A tiny motor in a model-car steering servo drives its gear train through this pinion, at up to 17,500 rpm and 1.1 mN m on 6 V, in grease and damp air. Measured up from the pinion's lower end on the shaft axis, the shaft is 0.8 mm with eight knurled ridges 0.88 mm across over the first 1.4 mm, and the mating acetal wheel (47 teeth, module 0.2, 25 degree pressure angle, profile shift -0.35) runs 5.6 mm away between 0.12 and 1.12 mm; another gear passes overhead at 2.6 mm. It must never slip on the shaft, and 200,000 are needed each year.

The centre distance fixes the tooth count: 2 × 5.6/0.2 − 47 = 9. Nine teeth would be undercut at standard proportions, so they take the wheel's shift with the opposite sign, +0.35 module, which thickens their roots.

Nylon is moulded in one shot. It runs well against acetal at this speed, and it is tough enough to be forced over a knurl. The 0.78 mm bore is 0.10 mm under the ridges, so they bite in and carry the torque without glue. About 0.3 mm of material remains between bore and tooth root.

Nylon swells in damp, so the pair has 0.06 mm of backlash. Tooth load is small: 1.1/0.9 = 1.2 N.

The length is 1.7 mm. That covers the wheel's 1 mm face with some to spare at both ends, covers the whole knurl, and stays 0.9 mm below the gear overhead.

The model, in CadQuery:

```python
"""Motor pinion."""

import math
import cadquery as cq

STAGES = [(0.2, 9, 47, 1, 25, 0.06), (0.4, 7, 23, 1, 27.5, 0.04), (0.4, 7, 23, 2, 27.5, 0.04), (0.4, 7, 23, 4.2, 27.5, 0.04)]
SHIFT = 0.35  # plus on pinions, minus on wheels
PINION_ADDENDUM, WHEEL_ADDENDUM = 0.85, 1.1  # in modules: the pinions' tips keep a land, and the wheels' make up the overlap
ROOT_CLEARANCE, ROOT_ROUND = 0.06, 0.08  # under the mate's tip; height of the round in a pinion's root
PINION_H, PINION_BORE = 1.7, 0.78


def polar(radius, degrees):
    return radius * math.cos(math.radians(degrees)), radius * math.sin(math.radians(degrees))


def tooth_outline(stage, count, shift, addendum, mate_addendum, first):
    """Involute teeth with round roots; the first tooth points at the angle first."""
    module, *_, pressure_angle, backlash = STAGES[stage]
    alpha = math.radians(pressure_angle)
    pitch_r = module * count / 2
    base_r, tip_r = pitch_r * math.cos(alpha), pitch_r + module * (shift + addendum)
    foot_r = pitch_r + module * (shift - mate_addendum)
    root_r = foot_r - ROOT_CLEARANCE
    thickness = module * (math.pi / 2 + 2 * shift * math.tan(alpha)) - backlash / 2

    def half_angle(r):
        roll = math.acos(min(base_r / r, 1))
        return math.degrees(thickness / 2 / pitch_r + math.tan(alpha) - alpha - math.tan(roll) + roll)

    start_r = max(base_r, foot_r)
    radii = [start_r + (tip_r - start_r) * (k / 4) ** 1.5 for k in range(5)]
    step, foot, round_r = 360 / count, half_angle(start_r), min(start_r, root_r + ROOT_ROUND)
    outline = cq.Workplane("XY").moveTo(*polar(round_r, first - foot))
    for k in range(count):
        middle = first + k * step
        rising = [polar(r, middle - half_angle(r)) for r in radii]
        falling = [polar(r, middle + half_angle(r)) for r in reversed(radii)]
        if round_r < start_r:
            outline = outline.lineTo(*rising[0])
        outline = (
            outline.spline(rising[1:], includeCurrent=True)
            .threePointArc(polar(tip_r, middle), falling[0])
            .spline(falling[1:], includeCurrent=True)
        )
        if round_r < start_r:
            outline = outline.lineTo(*polar(round_r, middle + foot))
        outline = outline.threePointArc(polar(root_r, middle + step / 2), polar(round_r, middle + step - foot))
    return outline.close()


def pinion_outline(stage, toward):
    """A tooth points toward the mating wheel."""
    return tooth_outline(stage, STAGES[stage][1], SHIFT, PINION_ADDENDUM, WHEEL_ADDENDUM, toward)


result = pinion_outline(0, 180).moveTo(0, 0).circle(PINION_BORE / 2).extrude(PINION_H)
```
